- Holds four water probes in the floor of a dry vessel and seals round them. 50 a year.
- Datum: underside of that 2.5 mm floor, on the axis of its Ø68 opening.
- Four M4 x 12 screws come down through the floor on Ø84, at 45°. They must lie on the dry side of the seal.
- Probes: 12 x 120 below their seat, PG 13.5 thread with a Ø18 nose, O-ring 12 x 2.5. They go in from above with a slotted socket Ø30 over a 19 mm hexagon.
- Tips must end 50 to 60 below datum, with lake water round them.
- Below hangs a Ø72 guard with a Ø66 bore and a Ø105 flange, held by four M4 screws on Ø84 at 0° and 90°. It carries up to 1 kg, and comes off without opening a seal.
- IP68, fresh water.

Probes 120 mm long with tips only 50 to 60 mm under the floor need seats well up inside the vessel. So the head is a bell: a Ø67.5 spigot rises 80 mm through the opening, bored Ø58 from below; air stays under its roof, clear of the tips. The seats lie 66 mm up and the tips end 54 mm down.

I turn it from acetal bar, which takes threads well and doesn't corrode. The ports and the seal's groove are then milled.

The roof is 22 mm thick: 14 mm of port, a 3.4 mm gland for the O-ring, and 4.6 mm of guiding hole, 12.2 mm across. Ports on a Ø40 circle stand 28.3 mm apart. The socket's 15 mm radius and the next hexagon's 11 mm fit between them.

The flange is 15 mm thick so that both sets of M4 holes can be blind. The seal's groove starts at Ø94, outside the upper screws. A 2 mm pilot below centres the guard.

The model, in CadQuery:

```python
"""Probe head. A bell, open to the lake, whose roof holds the probes up inside the well. Screws from the dry side, inside its seal, draw its flange hard on to the floor; the guard has blind holes of its own."""

import math
import cadquery as cq

PLAY, EDGE = 0.5, 0.5  # across the spigot in its opening and the pilot in the guard; chamfer on turned edges
HEAD_SEAL = (94, 2.5)
GROOVES = {1.5: (2.1, 1.1), 2: (2.8, 1.5), 2.5: (3.3, 2), 3.5: (4.8, 2.6)}  # cord: width and depth of a face groove
HEAD_D = 105
HEAD_T = 15
HEAD_SCREW_R = 42
OPENING_D, HEAD_SPIGOT, HEAD_PILOT, HEAD_BORE, HEAD_ROOF = 68, 80, 2, 58, 22
HEAD_TAP = (10.6, 12)
GUARD_TAP = (9.5, 11)
PROBES = 4
PROBE_R = 20
PG_THREAD = (20.4, 1.411)
PG_CORE = 19
PG_TAP_DEPTH = 11.8
PG_DEPTH = 14
PROBE_HOLE, PROBE_GLAND, PROBE_SEAT = 12.2, (16, 3.4), HEAD_SPIGOT - PG_DEPTH
GUARD_D = 72
GUARD_WALL = 3
HEAD_SPIGOT_D, GUARD_PILOT_D = OPENING_D - PLAY, GUARD_D - 2 * GUARD_WALL - PLAY


def polar(r, bearing):
    return r * math.cos(math.radians(bearing)), r * math.sin(math.radians(bearing))


def circle_of(r, count, start=0):
    return [polar(r, start + 360 * k / count) for k in range(count)]


HEAD_SCREWS, GUARD_SCREWS = circle_of(HEAD_SCREW_R, 4, 45), circle_of(HEAD_SCREW_R, 4)
PROBE_PLACES = circle_of(PROBE_R, PROBES, 45)


def groove(seal):
    """The room of an O-ring's face groove, under z = 0."""
    width, depth = GROOVES[seal[1]]
    return cq.Workplane("XY").circle(seal[0] / 2 + width).circle(seal[0] / 2).extrude(-depth)


r, spigot_r, pilot_r, bore_r = HEAD_D / 2, HEAD_SPIGOT_D / 2, GUARD_PILOT_D / 2, HEAD_BORE / 2
bottom, roof = -HEAD_T - HEAD_PILOT, HEAD_SPIGOT - HEAD_ROOF
part = (
    cq.Workplane("XZ")
    .polyline([
        (0, roof), (bore_r, roof), (bore_r, bottom + EDGE), (bore_r + EDGE, bottom),
        (pilot_r - EDGE, bottom), (pilot_r, bottom + EDGE), (pilot_r, -HEAD_T), (r - EDGE, -HEAD_T),
        (r, EDGE - HEAD_T), (r, -EDGE), (r - EDGE, 0), (spigot_r, 0),
        (spigot_r, HEAD_SPIGOT - EDGE), (spigot_r - EDGE, HEAD_SPIGOT), (0, HEAD_SPIGOT),
    ])
    .close()
    .revolve(360, (0, 0, 0), (0, 1, 0))
)

# Ports PG 13.5, each with the gland of an O-ring under its seat
top = cq.Workplane("XY", origin=(0, 0, HEAD_SPIGOT))
seat = cq.Workplane("XY", origin=(0, 0, PROBE_SEAT))
part = (
    part.copyWorkplane(top)
    .pushPoints(PROBE_PLACES)
    .hole(PG_THREAD[0], PG_TAP_DEPTH)
    .copyWorkplane(top)
    .pushPoints(PROBE_PLACES)
    .cboreHole(PROBE_HOLE, PG_CORE, PG_DEPTH, HEAD_ROOF)
    .copyWorkplane(seat)
    .pushPoints(PROBE_PLACES)
    .cskHole(PROBE_GLAND[0], PROBE_GLAND[0] + 0.8, 90, PROBE_GLAND[1])
)

part = part.cut(groove(HEAD_SEAL))

for places, z, way, (tapped, drilled) in ((HEAD_SCREWS, 0, -1, HEAD_TAP), (GUARD_SCREWS, -HEAD_T, 1, GUARD_TAP)):
    face = cq.Workplane("XY", origin=(0, 0, z)).pushPoints(places)
    part = part.cut(face.circle(2).extrude(way * tapped))
    part = part.cut(
        cq.Workplane("XY", origin=(0, 0, z)).pushPoints(places).circle(1.65).extrude(way * drilled)
    )

result = part
```
